This board is the base of a small motor-driven drawing machine used indoors. Positions are (x, y) in mm from the middle of its left edge.

1. Four legs, 20 x 10, stand below at (10, ±45) and (170, ±45). Each has two 3 mm pegs, 5.75 either side of its centre in x.
2. A 2 mm upright pin passes at (10, 0). Its socket below takes 2.5 mm countersunk screws with 4.6 mm heads, from above, at (10, ±9.5).
3. A gear motor hangs below. Its 5.4 mm output passes at (70, 0), and a pulley on it starts 7 mm above the board's underside. M2.5 screws pass at (90.6, ±8.75). A 4 mm nub at (81.25, 0) just reaches the underside.
4. A bearing block, 10 x 40, sits below (170, 0), with 3 mm pegs 12 either side in y. A 5 mm bush with an 8 mm flange drops in from above.
5. Two 1.4 mm leads pass at (71, -29).
6. The block puts 370 N·mm into the board.
7. 20,000 a year.

The legs' outer faces set the outline: 180 x 100 mm. The pulley starts 7 mm above the underside, so a 4 mm board leaves 3 mm below it. I use plywood, since a solid board this thin could split along the peg holes. The bearing block's 370 N·mm, taken over its 40 mm length, bends the board at 370/107 = 3.5 MPa, which plywood bears easily.

The board is routed. All holes and the outline are cut from the underside in one set-up, so the three upright axes keep their spacing. The countersinks and the broken top edge follow from above.

The peg holes are 2.5 mm deep and leave 1.5 mm of wood, so the top stays closed. The output gets a 6.5 mm hole, which leaves 0.55 mm all round. That alone doesn't keep it from rubbing: the motor's screws have 0.25 mm of play each way in their 3 mm holes, so the motor can turn a little and swing the output by 0.25 x 20.6/8.75 = 0.59 mm, and any play in the motor's own holes adds to this. The output must therefore be centred in its hole before the screws are tightened. Over the nub there is a relief 6 mm wide and 1 mm deep, so the nub can't hold the motor off its seat. The bush's shank passes through a 6 mm hole without touching, because the block locates it.

The part in CadQuery (millimetres):

```python
"""Deck."""

import cadquery as cq

DECK_L, DECK_W, DECK_T = 180, 100, 4
DECK_CORNER_R = 1
PIVOT_X, CRANK_X, TABLE_X = 10, 70, 170
LEAD_HOLE_AT, LEAD_HOLE_D = (71, -29), 6
OUTPUT_HOLE_D = 6.5
PIVOT_CLEAR_D = 2.3
SCREW_CLEAR_D = 2.7
MOTOR_CLEAR_D = 3
BUSH_CLEAR_D = 6  # the axle's upper bush passes the deck and is seated in the bearing block
NUB_RELIEF_D, NUB_RELIEF_DEPTH = 6, 1  # over the gearbox's nub
EDGE_BREAK = 0.3
STRIP_W = 20
STRIP_T = 10
DOWEL_D = 3
DOWEL_PITCH = 11.5
DOWEL_IN_DECK = 2.5
BEARING_DOWEL_PITCH = 24
WHEEL_HOLE_R = (5, 9.5)
MOUNT_X = 20.6
MOUNT_PITCH = 17.5
MODULE = 0.5
THIRD_TEETH = (30, 15)
OUTPUT_TEETH = 30
SOCKET_SCREW = (2.5, 10, 4.6, 1.05)
LEG_PLACES = [(x, side * (DECK_W - STRIP_T) / 2) for x in (STRIP_W / 2, DECK_L - STRIP_W / 2) for side in (-1, 1)]
DECK_DOWELS = [(x + side * DOWEL_PITCH / 2, y) for x, y in LEG_PLACES for side in (-1, 1)]
DECK_DOWELS += [(TABLE_X, side * BEARING_DOWEL_PITCH / 2) for side in (-1, 1)]
SOCKET_SCREWS = [(PIVOT_X, side * WHEEL_HOLE_R[1]) for side in (-1, 1)]
MOUNT_HOLES = [(MOUNT_X, side * MOUNT_PITCH / 2) for side in (-1, 1)]
MOTOR_SCREWS = [(CRANK_X + x, y) for x, y in MOUNT_HOLES]
GEAR_PIN_X = MODULE * (OUTPUT_TEETH + THIRD_TEETH[1]) / 2
NUB_AT = (CRANK_X + GEAR_PIN_X, 0)


def deck_holes():
    """The deck's plain through holes: places and diameter."""
    return [([(PIVOT_X, 0)], PIVOT_CLEAR_D), (MOTOR_SCREWS, MOTOR_CLEAR_D), ([(TABLE_X, 0)], BUSH_CLEAR_D),
            ([(CRANK_X, 0)], OUTPUT_HOLE_D), ([LEAD_HOLE_AT], LEAD_HOLE_D)]


deck = (
    cq.Workplane("XY")
    .box(DECK_L, DECK_W, DECK_T, centered=(False, True, False))
    .edges("|Z").fillet(DECK_CORNER_R)
    .faces(">Z").edges().chamfer(EDGE_BREAK)
)
for places, d in deck_holes():
    deck = deck.faces(">Z").workplane(origin=(0, 0, DECK_T)).pushPoints(places).hole(d)
deck = (
    deck.faces(">Z").workplane(origin=(0, 0, DECK_T))
    .pushPoints(SOCKET_SCREWS)
    .cskHole(SCREW_CLEAR_D, SOCKET_SCREW[2], 90)
)
dowel_holes = cq.Workplane("XY").pushPoints(DECK_DOWELS).circle(DOWEL_D / 2).extrude(DOWEL_IN_DECK)
nub_relief = cq.Workplane("XY").moveTo(*NUB_AT).circle(NUB_RELIEF_D / 2).extrude(NUB_RELIEF_DEPTH)

result = deck.cut(dowel_holes).cut(nub_relief)
```
